A folding drone arm is locked by a hand lever that lies along its 50 mm carbon tube, and this part stops the lever at its shut position and keeps it from opening by itself until a thumb releases it. Measured from the tube's axis, the shut lever's tail reaches from 32 to 40.5 mm; it is 18 mm wide, open toward the tube, with side walls 3.2 mm thick, and it runs straight along the tube for 40 mm. The hand presses the tail down with up to 90 N, the arm vibrates in flight, and 120,000 are needed a year for outdoor use.

One moulding can be stop, fence and catch. It is a ring 18 mm long and about 3 mm thick, bonded round the tube; its bore tapers from 50.45 to about 50.1 mm, which leaves room for glue.

A rib 2.2 mm wide ends 32 mm from the axis, right under one side wall of the tail. Its draft drops its top by 0.2 mm from one end to the other, so the tail bears only on a few millimetres at the high end: on 4 mm, 90 N make about 10 MPa, which PA6 stands well. A post on that side and a hook on the other leave 0.4 mm beside the tail.

The hook is 1.8 mm thick, with a square barb that reaches 2 mm over the tail's back, 0.3 mm clear of it. A square barb can't be forced open by shaking. Its sloped top lets the lever push it aside on closing, and its tip leans out for the thumb. Bending it by 2 mm over a free length of about 13 mm strains it by 3%. That is why I use unfilled PA6: glass-filled nylon would be near breaking. Sharp corners between hook and ring would about double the strain at the hook's root, to 6%; dry PA6 yields at about 4%, so the hook might crack there with use. Both corners therefore have a radius of 0.9 mm, half the hook's thickness. The strain then peaks at about 1.2 times 3%, or 3.6%: just below yield while the nylon is dry, and further below once it has taken up moisture outdoors.

CAD program (FreeCAD, mm):

```python
"""Latch collar."""

import FreeCAD as App
import Part
from FreeCAD import Vector
from math import asin, degrees, radians, tan

SEAT_DRAFT = 0.6  # on faces that screws or other pieces bear on
ARM_D = 50


def lean(height, angle=SEAT_DRAFT):
    return height * tan(radians(angle))


def pad(points, high):
    """Extrudes a counterclockwise outline up from z = 0; it narrows by the draft on its way, with conical faces at its inner corners."""
    inset, up = lean(high), Vector(0, 0, high)
    foot = [Vector(x, y, 0) for x, y in points]
    normals = []
    for a, b in zip(foot, foot[1:] + foot[:1]):
        along = (b - a).normalize()
        normals.append(Vector(-along.y, along.x, 0))

    faces, arcs, tops = [Part.Face(Part.makePolygon(foot + foot[:1]))], {}, []
    for i, p in enumerate(foot):
        before, after = normals[i - 1], normals[i]
        if before.cross(after).z > 0:
            corner = p + up + (before + after) * (inset / (1 + before.dot(after)))
            tops.append((corner, corner))
        else:
            start, end = p + up + before * inset, p + up + after * inset
            middle = p + up + (before + after).normalize() * inset
            arcs[i] = Part.Arc(start, middle, end).toShape()
            turn = degrees(before.getAngle(after))
            faces.append(Part.makeLine(p, start).revolve(p, Vector(0, 0, -1), turn))
            tops.append((start, end))

    rim = []
    for i, a in enumerate(foot):
        j = (i + 1) % len(foot)
        start, end = tops[i][1], tops[j][0]
        if i in arcs:
            rim.append(arcs[i])
        rim.append(Part.makeLine(start, end))
        faces.append(Part.Face(Part.makePolygon([a, foot[j], end, start, a])))
    faces.append(Part.Face(Part.Wire(rim)))

    solid = Part.Solid(Part.Shell(faces))
    if solid.Volume < 0:
        solid.reverse()
    return solid


def peg(d, high):
    """Round boss or cored hole, d across at z = 0."""
    return Part.makeCone(d / 2, d / 2 - lean(high), high)


LEVER_TAIL = 9
LEVER_WALL = 3.2
COLLAR_L = 18
LEVER_EDGE = 32
HOOK_FACE = LEVER_TAIL + 0.4
HOOK_T = 1.8
HOOK_BLEND = HOOK_T / 2  # in both corners at the hook's root, which would crack if they were sharp
HOOK_BARB = 2.4
STOP_Y, STOP_T = LEVER_WALL - LEVER_TAIL, 2.2  # a rib under the wall of the lever's tail stops it in its shut position


def make_latch_collar():
    """A square barb springs over the lever's tail, and must be thumbed aside before the lever opens."""
    y, back = HOOK_FACE, HOOK_FACE + HOOK_T
    # the ring's seam lies under the hook's root
    seam = degrees(asin((y + back) / (ARM_D + 6)))
    collar = peg(ARM_D + 6, COLLAR_L).rotated(Vector(0, 0, 0), Vector(0, 0, 1), seam)
    hook = pad([(22, y), (40.8, y), (40.8, y - HOOK_BARB), (41.8, y - HOOK_BARB), (47, y + 0.4), (53, y + 2.4), (52.4, back + 2.4), (45, back), (22, back)], COLLAR_L)
    collar = collar.fuse(hook).removeSplitter()

    # where the hook meets the ring
    root = [e for e in collar.Edges if 1 < e.CenterOfMass.z < COLLAR_L - 1 and 25 < e.CenterOfMass.x < 27]
    collar = collar.makeFillet(HOOK_BLEND, root)

    arm = pad([(22, -13), (44, -12), (44, -11), (41, -y), (22, -y)], COLLAR_L)
    stop = pad([(22, STOP_Y - STOP_T), (LEVER_EDGE, STOP_Y - STOP_T), (LEVER_EDGE, STOP_Y), (22, STOP_Y)], COLLAR_L)
    collar = collar.fuse(arm).fuse(stop).removeSplitter()
    return collar.cut(peg(ARM_D + 0.45, COLLAR_L)).removeSplitter()


result = make_latch_collar()
Part.show(result)
```
